Role: a level side rail low in a welded equipment frame. It holds one edge of a sheet deck with a pump and an electrics box, and carries a spray nozzle.

Interfaces, measured from the front post's rear face:

- it spans to the next post, 617 mm away; both posts are 30 mm square tubes;
- the deck lies on top, held by 4.2 mm tapping screws at 67 and 547 mm;
- the nozzle's plate bears on the outer side, held at mid-height by two M6 bolts that go right through, at 202 and 242 mm.

Loads: about 100 N from the deck, and a 100 N knock on the nozzle's end, 60 mm outside the rail. Water drips here, the air holds ammonia, and the frame is hosed weekly.

Quantity: 120 a year.

A square tube as wide as the posts sits flush with them and gives the deck and the nozzle flat faces. It is 30 x 30 x 1.5 mm in S235, sawn to 617 mm and welded in at both ends.

Even if the deck's 100 N all stood in the middle, the rail would see 100 × 617 / 4 = 15.4 N m, and a section modulus of about 1400 mm³ there keeps that to 11 MPa. The thin wall is enough for strength but not for clamping, so the nozzle's bolts pass through 10.2 mm holes that take welded-in sleeves. Tightened bolts then squeeze the sleeves and not the walls.

The top wall has two 3.2 mm pilots for the deck's screws. A 4 mm hole in the underside, at mid-length, vents the closed tube during welding and drains it afterwards.

CAD program (build123d, mm):

```python
"""Deck rail, along z from the front post's rear face; y points up.

FRONT_Y, REAR_Y, FLOOR_SCREW_YS and NOZZLE_Y count from 33 mm in front of that face.
"""

from build123d import *

PILOT = 3.2
VENT = 4
SLEEVE_HOLE = {6: 10.2, 10: 16}


def both(size):
    return (-size, size)


TUBE = 30
TUBE_WALL = 1.5
FRONT_Y = 18
REAR_Y = 665
SIDE_RAIL_Y, SIDE_RAIL_L = FRONT_Y + TUBE / 2, REAR_Y - FRONT_Y - TUBE
FLOOR_SCREW_YS = (100, 580)
NOZZLE_Y = 255
NOZZLE_SCREW_YS = both(20)
CUT = Mode.SUBTRACT


def layer(axis, at):
    """The sketch plane at this place on an axis: (y, z) for "x", (x, z) for "y", (x, y) for "z", or over a given plane."""
    if isinstance(axis, Plane):
        return axis.offset(at)
    return {"x": Plane.YZ.offset(at), "y": Plane.XZ.offset(-at), "z": Plane.XY.offset(at)}[axis]


def pull(sketch, axis, start, end, mode=Mode.ADD):
    """Extrudes a sketch along an axis."""
    way = layer(axis, end).origin - layer(axis, start).origin
    extrude(layer(axis, start) * sketch, amount=way.length, dir=way.normalized(), mode=mode)


def circles(points, d):
    with BuildSketch() as sketch:
        with Locations(*points):
            Circle(d / 2)
    return sketch.sketch


def holes(axis, points, d, start, end):
    pull(circles(points, d), axis, start, end, CUT)


def square_tube(size, wall, start, end):
    with BuildSketch() as section:
        RectangleRounded(size, size, 2 * wall)
        RectangleRounded(size - 2 * wall, size - 2 * wall, wall, mode=CUT)
    pull(section.sketch, "z", start, end)


floor_screws = True
nozzle = True

with BuildPart() as rail:
    square_tube(TUBE, TUBE_WALL, 0, SIDE_RAIL_L)
    holes("y", [(0, SIDE_RAIL_L / 2)], VENT, -TUBE, 0)
    if floor_screws:
        holes("y", [(0, y - SIDE_RAIL_Y) for y in FLOOR_SCREW_YS], PILOT, 0, TUBE)
    if nozzle:
        holes("x", [(0, NOZZLE_Y + y - SIDE_RAIL_Y) for y in NOZZLE_SCREW_YS], SLEEVE_HOLE[6], -TUBE, TUBE)

result = rail.part
```
